Six soft mounts carry the camera deck of a drone, and each uses two of these pieces, one under the deck plate and one over it. That makes 720 a year. Both should be the same piece.

Around each mount:
- deck plate 3 mm thick, with a 9 mm hole
- a fixed face 4.5 mm below the plate and another 4.5 mm above it, the upper one a 15 mm washer
- a metal sleeve through the middle, 6 mm in diameter and 12 long, which holds the two faces apart

What it must do:
- let the 2.1 kg deck bounce on its six mounts at no more than 35 Hz, since the rotors shake it at about 123 Hz
- give sideways as well as up and down
- never rattle at rest
- carry 20 N on the most heavily loaded mount, sinking no more than 4 mm

Dry air, outdoors.

35 Hz under 2.1 kg allows (2π × 35)² × 2.1 = 102 N/mm in all, or 17 N/mm a mount. Ordinary rubber is too stiff at this size, so I use silicone gel of Shore 10 A. I estimate 11 N/mm a mount, which gives 28 Hz. After the first 1 mm only one piece of the pair still carries, so 20 N sinks about 1 + 9 / 5.5 = 2.6 mm. Both figures need testing. At 720 a year a small press mould is worthwhile, and the round shape parts easily.

The piece is a hollow cone, 10 mm across at the foot and 12 mm near the plate. A 15 mm flange, 1 mm thick, spreads the load on the plate. A 9 mm neck enters the hole by 1.5 mm, half the plate's thickness, so two identical pieces meet in the middle.

Its free height is 5.5 mm against a gap of 4.5. Each piece is therefore squeezed by 1 mm and does not rattle at rest.

The bore fits the sleeve only at the foot, which centres the mount. Above that it widens to 7 mm, so the plate can move sideways.

The model, in FreeCAD:

```python
"""Damper. Half a damper of silicone gel, Shore 10 A, at its free height: one enters the floating plate from below, one caps it."""

import FreeCAD as App
import Part
from FreeCAD import Vector

DAMPER_D, DAMPER_NECK, DAMPER_FLANGE, DAMPER_CONE, DAMPER_BORE = 15, 9, 1, (10, 12), 7
SLEEVE_D = 6
SLEEVE_L = 12
DAMPER_SQUEEZE = 1
FLOAT_T = 3
DAMPER_T = (SLEEVE_L - FLOAT_T) / 2  # as squeezed, by 18 %


def turned(profile):
    """The half section of a round piece, from (radius, height) corners."""
    points = [Vector(r, 0, z) for r, z in profile]
    return Part.Face(Part.makePolygon(points + points[:1]))


def damper_bore():
    """Its foot centres on the sleeve; the rest stands clear, so that the plate can move sideways too."""
    height = DAMPER_T + DAMPER_SQUEEZE
    return [(DAMPER_BORE / 2, height + FLOAT_T / 2), (DAMPER_BORE / 2, height - DAMPER_FLANGE), (SLEEVE_D / 2, 1.5), (SLEEVE_D / 2, 0)]


height = DAMPER_T + DAMPER_SQUEEZE
damper = turned([(DAMPER_CONE[0] / 2, 0), (DAMPER_CONE[1] / 2, height - DAMPER_FLANGE), (DAMPER_D / 2, height - DAMPER_FLANGE), (DAMPER_D / 2, height),
                 (DAMPER_NECK / 2, height), (DAMPER_NECK / 2, height + FLOAT_T / 2), *damper_bore()]).revolve(Vector(0, 0, 0), Vector(0, 0, 1), 360)

result = damper
Part.show(result)
```
